- Links a travelling carriage under a table's edge to the vertical guide of a surgical arm's post.
- Datum: post axis at deck height; y toward the table.
- Guide rail: 24 mm wide, on a face 46 mm from the post axis. M4 screws every 40 mm from z -181 to 59.
- Carriage face at y 72.5: M6 screws at z -149 and -122, 8 mm dowels at z -162 and -109.
- Sole plate against z -203: M6 screws at y -10 and 14.
- Covers screw to the opposite face: M4 at y ±13, z 9 and 64.
- The table's edge, from y 63, comes down to z -90. The part slides past beneath it.
- Load: 40 N m tilting toward the table; the arm must barely lean.
- It must return to the same place after service. 40 a year.

Rail, carriage, sole plate and covers all meet here, and the rail needs a flat seat. One piece of 6061, milled on both faces, avoids joints that could shift.

It is an upright plate 16 mm thick and 47 mm wide, with an arm reaching to the carriage. The tilt bends it across its width, where it is stiff. The stress is 40,000 / (16 × 47²/6) = 7 MPa. Over the 180 mm above its arm the plate leans 40,000 × 180 / (69,000 × 16 × 47³/12) = 0.00075 rad, under 1 mm in a metre.

The arm's top edge is at z -100, 10 mm under the table's edge. A 20 mm radius fills the inner corner, where the load turns.

At 16 mm, the edges have room for M6 threads and 8 mm reamed holes. The dowels set the position and the screws only clamp, so the plate returns to its place.

Rail threads on one face and cover threads on the other are 9 mm deep. They sit on different lines and never meet.

The model, in FreeCAD:

```python
"""Mast, drawn lying on its rail face, 46 mm from the post axis.

x is the brief's y, y is the brief's z, and z runs through the thickness, away from the post.
So FOOTWARD here points to the table, NEAR points down, and UP and DOWN are the cover and rail sides.
"""

import math

import FreeCAD as App
import Part
from FreeCAD import Vector

UP = Vector(0, 0, 1)
DOWN = Vector(0, 0, -1)
FOOTWARD = Vector(1, 0, 0)
NEAR = Vector(0, -1, 0)
SIDES = (-1, 1)
SKIRT_Z = -90
RAIL_20_BLOCK = (77.5, 44)
RAIL_WIDE_BOLT, RAIL_WIDE_PITCH = 4, 40
TRACK_Y = -318.5
CARRIAGE_Z = -173
POST_AT = (-358, -413)
POST_Z = (-163, 335)
POST_LIFT = (-40, 120)
POST_RAIL_SCREWS = range(-181, 60, RAIL_WIDE_PITCH)
MAST_T, MAST_Y, MAST_TOP, MAST_SCREW_Z, MAST_FOOT_Y = 16, (-22, 25), 80, (-149, -122), (-10, 14)
MAST_DOWEL, MAST_DOWEL_Z = (8, 24), (-162, -109)  # m6 pins, captive in blind H7 holes
STAY_Y, SHELL_STAY_Z, COWL_STAY_Z = 13, 9, 64


def outline(points):
    """A closed face through (x, y) or (x, y, corner radius)."""
    corners = [Vector(p[0], p[1], 0) for p in points]
    runs = []
    for i, p in enumerate(points):
        corner = corners[i]
        if len(p) == 2:
            runs.append([corner])
            continue
        radius = p[2]
        before = (corners[i - 1] - corner).normalize()
        after = (corners[(i + 1) % len(corners)] - corner).normalize()
        half = before.getAngle(after) / 2
        setback = radius / math.tan(half)
        middle = (before + after).normalize() * (radius / math.sin(half) - radius)
        runs.append([corner + before * setback, corner + middle, corner + after * setback])

    edges = []
    for i, run in enumerate(runs):
        edges.append(Part.LineSegment(runs[i - 1][-1], run[0]).toShape())
        if len(run) == 3:
            edges.append(Part.Arc(*run).toShape())
    return Part.Face(Part.Wire(edges))


def holes(d, depth, normal, points):
    """Cylinders that go in against normal from each point."""
    return [Part.makeCylinder(d / 2, depth, Vector(*point), normal * -1) for point in points]


MAST_REACH = TRACK_Y - RAIL_20_BLOCK[1] / 2 - POST_AT[1]
SOLE_Z = POST_Z[0] + POST_LIFT[0]
STAY_SCREWS = [(side * STAY_Y, z) for z in (SHELL_STAY_Z, COWL_STAY_Z) for side in SIDES]

front, back = MAST_Y
part = outline([(front, SOLE_Z), (back, SOLE_Z), (back, CARRIAGE_Z + 2, 8), (MAST_REACH, CARRIAGE_Z + 2), (MAST_REACH, SKIRT_Z - 10), (back, SKIRT_Z - 10, 20),
                (back, MAST_TOP, 4), (front, MAST_TOP, 4)]).extrude(UP * MAST_T)

cuts = holes(RAIL_WIDE_BOLT, 9, DOWN, [(0, z, 0) for z in POST_RAIL_SCREWS])
cuts += holes(4, 9, UP, [(*at, MAST_T) for at in STAY_SCREWS])
cuts += holes(6, 14, FOOTWARD, [(MAST_REACH, z, MAST_T / 2) for z in MAST_SCREW_Z])
cuts += holes(6, 14, NEAR, [(y, SOLE_Z, MAST_T / 2) for y in MAST_FOOT_Y])
cuts += holes(MAST_DOWEL[0], MAST_DOWEL[1] / 2 + 3, FOOTWARD, [(MAST_REACH, z, MAST_T / 2) for z in MAST_DOWEL_Z])

result = part.cut(cuts)
Part.show(result)
```
